Lower half of a bench heater's control box, around 230 V electronics. Millimetres from the box's centre on the bench: x right, y rear, z up.
- Upper shell: 124 × 330 joint at z 41, located sideways; its 2.3 mm screw pilots open downward at (±43, −128, 40), (±43, 145, 103).
- Power board: underside z 12, holes at (−47, −111), (28, −111), (−47, −25), (−11, −25), (−47, 66), (5.5, 44.5).
- Heat sink: stands at z 10, M3 threads underneath at (46.5, −48.75), (46.5, −1.25); fins at x 39–51, y −60 to 10 need air from below.
- Front wall: M16 socket with 15 mm flats at x −33, z 27; 100 N sideways on its plug, 48 mm out.
- Rear wall: snap-in inlet, cut-out 47.5 × 27.5, panel 2, at x 0, z 23.
- Four stick-on feet, 3 high.
- Finger-safe, self-extinguishing; 5–40 °C; 2,000 a year.

The base has to carry a board, a heat sink and two connectors at fixed heights, and close against the shell. I mould it in flame-retardant ABS, so that one tool forms all the seats. The walls are 2.5 mm.

The shell's screws enter from below through hollow posts. Their 7 mm bores swallow the heads and avoid thick lumps of plastic. The rear pair rises 62 mm above the joint to reach the shell's bosses. A lip 1.5 mm high locates the shell sideways.

Six 6 mm bosses carry the board. Their 2.3 mm pilots stop 2 mm short of the underside, so the floor stays closed there. Nine slots, 12 × 2.5 mm, feed air to the sink and are too narrow for a finger.

A knock on the plug puts 100 N × 48 mm = 4.8 N·m into the front wall, so it is 3.7 mm thick round the socket. Flats in the hole stop the socket turning. Round the inlet the rear wall is thinned to the 2 mm its snaps need.

CAD program (build123d, mm):

```python
"""Base."""

from functools import cache
from math import radians, tan
from build123d import *

DOWN = (Align.CENTER, Align.CENTER, Align.MAX)
BOX_W, BOX_L, WALL, EDGE_R = 124, 330, 2.5, 3.5
FOOT_H = 3
SEAM = 41
BASE_DRAFT = 8
LIP_H, LIP_PLAY = 1.5, 0.2
PILOT, CLEAR, BOSS_D = 2.3, 3.4, 6  # for 2.9 mm thread-forming screws
CASE_POSTS = [(x, y, z) for y, z in ((-128, 40), (145, 103)) for x in (-43, 43)]
POST_BORE = 7
VENT_W = 2.5
SOCKET_X = -33
SOCKET_Z = 27
SOCKET_THREAD = 16
SOCKET_FLATS, SOCKET_WALL = 15, 3.7
INLET_Z, INLET_CUT, INLET_FLANGE, INLET_PANEL = 23, (27.5, 47.5), (31, 51.5), 2  # IEC 60320 C14
POWER_Z = 12
POWER_SCREWS = [(-47, -111), (28, -111), (-47, -25), (-11, -25), (-47, 66), (5.5, 44.5)]
SINK_X = 34
SINK_Y = -25
SINK_Z = 10
FIN_PITCH = 9.5
PORT_X = 12.5
SINK_PORTS = (-2.5 * FIN_PITCH, 2.5 * FIN_PITCH)


def slant(height, angle):
    return height * tan(radians(angle))


def end_wall(side, x, z):
    """The outside of the base's front (-1) or rear (1) wall."""
    return Plane((x, side * (BOX_L / 2 - slant(SEAM - z, BASE_DRAFT)), z), (-side, 0, 0), (0, side, -slant(1, BASE_DRAFT)))


SOCKET = end_wall(-1, SOCKET_X, SOCKET_Z)
INLET = Plane(end_wall(1, 0, INLET_Z).location * Location((0, 0, INLET_PANEL - WALL), 90))
SINK_POSTS = [(SINK_X + PORT_X, SINK_Y + y, SINK_Z) for y in SINK_PORTS]


def posts(inset):
    """The room in the base's hollow screw posts."""
    with BuildPart() as room:
        for x, y, z in CASE_POSTS + SINK_POSTS:
            with Locations((x, y, z - WALL + inset)):
                Cone(POST_BORE / 2 + inset + slant(z, 1.5), POST_BORE / 2 + inset, z, align=DOWN)
    return room.part


@cache
def base_body(inset=0):
    with BuildPart() as body:
        with BuildSketch(Plane.XY.offset(SEAM)):
            Rectangle(BOX_W - 2 * inset, BOX_L - 2 * inset)
        extrude(amount=FOOT_H + inset - SEAM)
        draft(body.faces().filter_by(Axis.Z, reverse=True), Plane.XY.offset(SEAM), -BASE_DRAFT)
        fillet(body.edges().filter_by_position(Axis.Z, 0, SEAM - 1), EDGE_R - inset)
        add(posts(inset), mode=Mode.SUBTRACT)
    return body.part


def socket_hole():
    with BuildPart() as hole:
        with BuildSketch(Plane(SOCKET.offset(-SOCKET_WALL / 2).origin, (1, 0, 0), (0, -1, 0)).offset(-4)):
            Circle(SOCKET_THREAD / 2 + 0.45)
            Rectangle(SOCKET_FLATS + 0.2, 2 * SOCKET_THREAD, mode=Mode.INTERSECT)  # keeps the socket from turning
        extrude(amount=60)
    return hole.part


def inlet_hole():
    with BuildPart() as hole:
        with BuildSketch(INLET):  # thins the wall to the inlet's panel
            RectangleRounded(INLET_FLANGE[0] + 0.8, INLET_FLANGE[1] + 0.8, 2)
        extrude(amount=60, dir=(0, 1, 0))
        with BuildSketch(INLET.offset(-INLET_PANEL / 2)):
            RectangleRounded(*INLET_CUT, 2)
        extrude(amount=WALL, dir=(0, 1, 0), both=True)
    return hole.part


with BuildPart() as base:
    add(base_body())
    add(base_body(WALL), mode=Mode.SUBTRACT)
    add((posts(WALL) - posts(0)).split(Plane.XY.offset(SEAM), Keep.TOP))  # the rear posts rise to the shell's bosses
    with BuildSketch(SOCKET.offset(0.5 - WALL)), Locations((0, -5)):  # takes a knock on the plug
        Trapezoid(38, 35, 88)
    extrude(amount=WALL - 0.5 - SOCKET_WALL)
    with BuildSketch(Plane.XY.offset(SEAM)):  # lip
        for inset, mode in (((WALL + LIP_PLAY) / 2, Mode.ADD), (WALL - 0.1, Mode.SUBTRACT)):
            RectangleRounded(BOX_W - 2 * inset, BOX_L - 2 * inset, EDGE_R - inset, mode=mode)
    extrude(amount=LIP_H)
    with Locations(*[(x, y, POWER_Z) for x, y in POWER_SCREWS]):
        Cone(BOSS_D / 2 + 0.2, BOSS_D / 2, POWER_Z - FOOT_H - 1, align=DOWN)
        Cylinder(PILOT / 2, 7, align=DOWN, mode=Mode.SUBTRACT)
    with Locations(*CASE_POSTS, *SINK_POSTS):
        Cylinder(CLEAR / 2, 2 * WALL, align=DOWN, mode=Mode.SUBTRACT)
    with BuildSketch(Plane.XY.offset(FOOT_H)):  # air inlets under the fins
        with Locations((SINK_X + PORT_X - 1, SINK_Y)):
            with Locations(*[(0, k * FIN_PITCH) for k in (-4.5, -3.75, -1.4, -0.7, 0, 0.7, 1.4, 3.75, 4.5)]):
                SlotOverall(12, VENT_W)
    extrude(amount=WALL, mode=Mode.SUBTRACT)
    add([socket_hole(), inlet_hole()], mode=Mode.SUBTRACT)

result = base.part
```
